Two ultrasonic mesh discs, 16 mm across and 11 mm either side of the middle, spray mist out through this panel at one end of a window robot. The datum is midway between them on the panel's back, with z outward and y up. The panel fills a window in the shell that is 56.6 mm wide at y = -14.5 and narrows to 46.6 mm at 14.5; the shell's skin is at z = 3.9 at the foot and 2.4 at the top. Guides in the chassis leave a slot from z = -1.7 to 0.1, between x = ±31.7. Silicone rings of 9.3 mm radius lie round the discs, joined by an 8 mm wide waist, and a water manifold behind squeezes them against the panel with about 100 N by 2.2 mm screws. It gets wet outdoors. A year's need is 100,000.

The panel is both a visible face and the plate that the seals press on, so I keep its back flat and mould it in ABS. It is 2.3 mm thick, just inside the skin at the window's top, and its outline leaves 0.3 mm at the sides.

Each spray hole is 5 mm at the back and flares to 8 mm, at about 47° to its axis, so the mist doesn't wet the edge. A shallow 11 mm recess surrounds it.

Six bosses at (±18.6, ±9) and (0, ±9) stand 5 mm back, just outside the silicone. Each screw carries 100/6 = 17 N on average. Their pilot holes stop 1.6 mm short of the visible face.

Flanges 1.6 mm thick reach out to x = ±31.5. They slide into the guides from above, so the panel needs no screws of its own, and one of them hides the gate. Their inner edges slant with the plate's sides, from x = ±26.5 at the foot to ±22.3 at the flanges' top, so that they back the plate over a strip only 1.5 mm wide, less than the plate's thickness. Upright inner edges at ±22.3 would make that strip up to 5.7 mm wide, and the ABS, 1.6 + 2.3 = 3.9 mm thick there, would sink on the visible face.

The part in FreeCAD (millimetres):

```python
"""Nozzle panel. z points out of the robot, from the face on which the atomisers' cushion lies."""

from math import radians, tan
import FreeCAD as App
import Part
from FreeCAD import Vector

THIN = 1.6
FINE_DRAFT = 0.6
SMALL = 2.2  # thread-forming screws
PILOT = {SMALL: 1.75}
SEAM_Z = 19
NOZZLE_Z = 33.5
NOZZLE_X = 11
NOZZLE_SCREW = (18.6, 9)
NOZZLE_PANEL, NOZZLE_PANEL_T, NOZZLE_FLANGE = (56, 46, 28.8), 2.3, 31.5
NOZZLE_BOSS = 5
NOZZLE_LAP = 1.5  # of the flanges on the plate; a wider one would sink on the visible face


def corners(x, y):
    return [(x, y), (-x, y), (-x, -y), (x, -y)]


def lean(height, draft=FINE_DRAFT):
    return abs(height) * tan(radians(draft))


def prism(points, height):
    """Extrudes a polygon up or down from z = 0."""
    outline = [Vector(x, y, 0) for x, y in points]
    return Part.Face(Part.makePolygon(outline + outline[:1])).extrude(Vector(0, 0, height))


def cones(places, r1, r2, z1, z2):
    """Upright cones from radius r1 at z1 up to radius r2 at z2."""
    return [Part.makeCone(r1, r2, z2 - z1, Vector(x, y, z1)) for x, y in places]


def posts(places, diameter, root, tip):
    """Round posts that hang from their root and have the diameter at their tip."""
    return cones(places, diameter / 2, diameter / 2 + lean(tip - root), tip, root)


def pilots(places, screw, mouth, floor, lead=0.3):
    """Holes for thread-forming screws, with the pilot size at half their depth."""
    narrow = (PILOT[screw] - lean(floor - mouth)) / 2
    wide = narrow + lean(floor - mouth)
    return (cones(places, wide + lead, wide, mouth, mouth + lead)
            + cones(places, wide, narrow, mouth + lead, floor))


NOZZLES, NOZZLE_SCREWS = [(-NOZZLE_X, 0), (NOZZLE_X, 0)], corners(*NOZZLE_SCREW) + [(0, -NOZZLE_SCREW[1]), (0, NOZZLE_SCREW[1])]

foot, top, high = NOZZLE_PANEL
low = SEAM_Z - NOZZLE_Z
plate = prism([(-foot / 2, low), (foot / 2, low), (top / 2, low + high), (-top / 2, low + high)], NOZZLE_PANEL_T)

flanges = Part.makeBox(2 * NOZZLE_FLANGE, 24, THIN, Vector(-NOZZLE_FLANGE, low, -THIN))
flanges = flanges.makeFillet(0.6, [e for e in flanges.Edges if e.BoundBox.ZLength > THIN / 2])
# cut away between the flanges, along the plate's sides
flanges = flanges.cut(prism([(NOZZLE_LAP - foot / 2, low), (foot / 2 - NOZZLE_LAP, low), (top / 2 - NOZZLE_LAP, low + high), (NOZZLE_LAP - top / 2, low + high)], -THIN))

panel = plate.fuse(flanges).removeSplitter()

seat = NOZZLE_PANEL_T - 0.4
for r1, r2, z1, z2 in [(2.5, 2.6, 0, 0.6), (2.6, 4, 0.6, seat), (5.5, 5.6, seat, NOZZLE_PANEL_T)]:
    panel = panel.cut(cones(NOZZLES, r1, r2, z1, z2))

# screw bosses, cored into the plate
panel = panel.fuse(posts(NOZZLE_SCREWS, 2 * SMALL + 0.2, 0, -NOZZLE_BOSS)).removeSplitter()
panel = panel.cut(pilots(NOZZLE_SCREWS, SMALL, -NOZZLE_BOSS, 0.7))

result = panel.removeSplitter()
Part.show(result)
```
